The lid of a rover's front box is also its instrument table, mast base and heat sink. Datum: the middle of the lid, y toward the centre joint; heights from the deck.

- Closes an opening of 352 × 304, its corners cut off by 11.7 at 45°; a 5 mm foam gasket round it, 8 wide, is to be squeezed to 3
- Room: x ±190, y −163 to 180, but only from −161.5 at x −46, where a tracking ball stands on the deck; top face at 18, where latch tabs sit
- Latch tabs: M3 at x ±110 and ±130, y −151.5
- Hooks below, seated at height 6: M4 at x ±142 and ±158, y 130
- Computer below, seated at 6: M4 on 124 × 60 at the centre; 25 W through its upper face, 108 × 80 at height 11, and a 1 mm thermal pad
- Mast for a 0.43 kg lidar, 300 up: four M5 on a 66 circle at y 90, at 45° to the axes
- Stop button 22.3 at y −110; cable gland M8 at y −70
- Instruments with M3 to M5 screws, in no fixed pattern
- Two a year, for dry sand

Instruments in no fixed pattern call for slots, so I mill the lid from 6061 plate with 15 T-slots at 20 mm pitch. They are 6 mm wide, and 11 under a 1.5 lip, for standard slot-6 nuts.

The plate is 370 × 322 × 15 mm. Its 15 and the gasket's 3 make the height of 18. Below, everything inside a 4 mm skirt is cleared to 6.2 mm under the top, which leaves 1.2 under the slots. Channels 6.5 wide hollow the ribs too, with walls of 1.25 mm.

Metal stays where something pulls. Two cross beams 10 mm wide run under the mast's screws, between two long beams of 8, and the slots stop short of those screws. Bosses reach down 12 mm for computer and hooks, and their threads lie in the ribs between slots. Over the computer the underside stays flat, so a thermal pad can pass its heat to the slotted top.

CAD program (FreeCAD, mm):

```python
"""Front lid. Its middle lies at y = 26, and z = 0 is its top face, 18 above the deck."""

import math
import FreeCAD as App
import Part
from FreeCAD import Vector

LID, LID_Y, LID_H, LID_BEVEL, LID_SKIRT, SKIRT_CHAMFER = (370, 322), 26, 15, 17, 4, 1
RIB_PITCH, GROOVE_W, GROOVE_H, LID_GROOVES = 20, 6, 5, 15
T_SLOT_W, T_SLOT_LIP = 11, 1.5  # slot 6 of the 20 mm profiles: its T-nuts, M3 to M5, hold the payload
LID_SKIN, CHANNEL_W, BOSS_D, BOSS_H = 1.2, 6.5, 11, 12  # the ribs are hollow from below
BEAM_X, BEAM_W, CROSS_BEAM_W = 85, 8, 10  # beams under the front lid carry the mast
STOP_Y, STOP_HOLE, GLAND_Y = -84, 22.3, -44
UNIT_HOLES = (124, 60)
HOOK_X = 150
HOOK_Y = 156
HOOK_SCREWS = 16
KNOB_X = 120
TAB_SCREWS = 20
TAB_SCREW_Y = -125.5
MAST_Y = 116
FOOT_PCD = 66
PITCH = {2.5: 0.45, 3: 0.5, 4: 0.7, 5: 0.8, 6: 1, 8: 1.25}
Z = Vector(0, 0, 1)


def polar(r, angle):
    return r * math.cos(math.radians(angle)), r * math.sin(math.radians(angle))


def ring(pcd, number, start=0):
    return [polar(pcd / 2, start + 360 * k / number) for k in range(number)]


def corners(size, centre=(0, 0)):
    return [(centre[0] + i * size[0] / 2, centre[1] + j * size[1] / 2) for i in (-1, 1) for j in (-1, 1)]


def holes(points, z, d, depth, way=-Z):
    """Cylinders that start at height z and run that way."""
    return [Part.makeCylinder(d / 2, depth, Vector(x, y, z), way) for x, y in points]


def blind_threads(points, z, size, depth, way=-Z):
    core = round((size - PITCH[size]) * 20) / 20
    return holes(points, z, size, depth, way) + holes(points, z, core, depth + 1.5 * PITCH[size] + 0.05, way)


def upright(shape):
    return [e for e in shape.Edges if e.BoundBox.ZLength > 1]


def lid_outline(z, inset=0, r=0):
    """The lid's octagon as a block, LID_H high from z, with its upright edges rounded."""
    w, h = LID[0] / 2 - inset, LID[1] / 2 - inset
    c = LID_BEVEL - inset * (2 - math.sqrt(2))
    points = [(w, c - h), (w, h - c), (w - c, h), (c - w, h), (-w, h - c), (-w, c - h), (c - w, -h), (w - c, -h)]
    points = [Vector(x, LID_Y + y, z) for x, y in points]
    block = Part.Face(Part.makePolygon(points + points[:1])).extrude(Z * LID_H)
    return block.makeFillet(r, upright(block)) if r else block


MAST_HOLES = [(x, MAST_Y + y) for x, y in ring(FOOT_PCD, 4, 45)]
CROSS_BEAM_Y = [y for x, y in MAST_HOLES if x > 0]
UNIT_TAPS = corners(UNIT_HOLES, (0, LID_Y))
HOOK_TAPS = [(s * HOOK_X + e * HOOK_SCREWS / 2, HOOK_Y) for s in (1, -1) for e in (1, -1)]
TAB_TAPS = [(s * KNOB_X + e * TAB_SCREWS / 2, TAB_SCREW_Y) for s in (1, -1) for e in (1, -1)]


def runs(y, end, lands):
    """(y, from x, to x) for what is left of a line across the lid by its lands, each (x, y, half length, half width)."""
    start, left = -end, []
    for x0, x1 in sorted((x - a, x + a) for x, y0, a, b in lands if abs(y - y0) <= b) + [(end, end)]:
        if x0 - start > CHANNEL_W:
            left.append((y, start, x0))
        start = max(start, x1)
    return left


def lid_grooves():
    lands = [(0, STOP_Y, 14, 10), (0, GLAND_Y, 6, 10), (0, MAST_Y, 29, 30)]
    return [run for k in range(LID_GROOVES) for run in runs(LID_Y + RIB_PITCH * (k - (LID_GROOVES - 1) / 2), LID[0] / 2 + T_SLOT_W, lands)]


def lid_channels():
    lands = [(0, STOP_Y, 18, 0), (0, GLAND_Y, 10, 0), (0, LID_Y, 72, 30), (HOOK_X, HOOK_Y, 18, 0), (-HOOK_X, HOOK_Y, 18, 0)]
    lands += [(0, MAST_Y, 33, 0)]
    lands += [(0, y, BEAM_X, RIB_PITCH / 2) for y in CROSS_BEAM_Y]
    lands += [(e * BEAM_X, LID_Y, BEAM_W / 2 + 0.5, LID[1]) for e in (1, -1)]
    return [run for k in range(1, LID_GROOVES) for run in runs(LID_Y + RIB_PITCH * (k - LID_GROOVES / 2), LID[0] / 2 - LID_SKIRT - 2, lands)]


def slots(lines, width, z, height, undercut=0):
    """Round-ended bars along the lines, from z up."""
    r = (width + undercut) / 2
    bars = []
    for y, x0, x1 in lines:
        a, b = x0 + width / 2, x1 - width / 2
        p1, p2 = Vector(a, y - r, z), Vector(b, y - r, z)
        p3, p4 = Vector(b, y + r, z), Vector(a, y + r, z)
        wire = Part.Wire([
            Part.LineSegment(p1, p2).toShape(),
            Part.Arc(p2, Vector(b + r, y, z), p3).toShape(),
            Part.LineSegment(p3, p4).toShape(),
            Part.Arc(p4, Vector(a - r, y, z), p1).toShape(),
        ])
        bars.append(Part.Face(wire).extrude(Z * height))
    return bars


def lid_rooms(top):
    """The hollow underside, between the skirt and the beams."""
    z = top - LID_H
    beams = [Part.makeBox(BEAM_W, LID[1], LID_H, Vector(x - BEAM_W / 2, LID_Y - LID[1] / 2, z)) for x in (BEAM_X, -BEAM_X)]
    beams += [Part.makeBox(2 * BEAM_X, CROSS_BEAM_W, LID_H, Vector(-BEAM_X, y - CROSS_BEAM_W / 2, z)) for y in CROSS_BEAM_Y]
    rooms = lid_outline(z, LID_SKIRT)
    for beam in beams:
        rooms = rooms.cut(beam)
    return [room.makeFillet(8, upright(room)) for room in rooms.removeSplitter().Solids]


def lid_bosses(top):
    height = top + BOSS_H
    half = (HOOK_SCREWS + BOSS_D) / 2
    hooks = [(HOOK_Y, x - half, x + half) for x in (HOOK_X, -HOOK_X)]
    return holes(UNIT_TAPS, -BOSS_H, BOSS_D, height, Z) + slots(hooks, BOSS_D, -BOSS_H, height)


def make_front_lid():
    under = -GROOVE_H - LID_SKIN
    lid = lid_outline(-LID_H, r=3)
    lid = lid.makeChamfer(SKIRT_CHAMFER, [e for e in lid.Edges if e.BoundBox.ZMax < -LID_H + 0.1])
    lid = lid.cut(slots(lid_grooves(), GROOVE_W, -GROOVE_H, GROOVE_H))
    lid = lid.cut(slots(lid_grooves(), GROOVE_W, -GROOVE_H, GROOVE_H - T_SLOT_LIP, T_SLOT_W - GROOVE_W))
    lid = lid.removeSplitter()
    lid = lid.cut(lid_rooms(under))
    lid = lid.cut(slots(lid_channels(), CHANNEL_W, under, GROOVE_H))
    lid = lid.fuse(lid_bosses(under)).removeSplitter()

    drills = holes([(0, STOP_Y)], 0, STOP_HOLE, LID_H)
    drills += holes([(0, GLAND_Y)], 0, 8, LID_H)
    drills += holes(TAB_TAPS, 0, 3, LID_H)
    drills += blind_threads(UNIT_TAPS + HOOK_TAPS, -BOSS_H, 4, 8, Z)
    drills += holes(MAST_HOLES, 0, 5, LID_H)
    for drill in drills:
        lid = lid.cut(drill)
    return lid.removeSplitter()


result = make_front_lid()
Part.show(result)
```
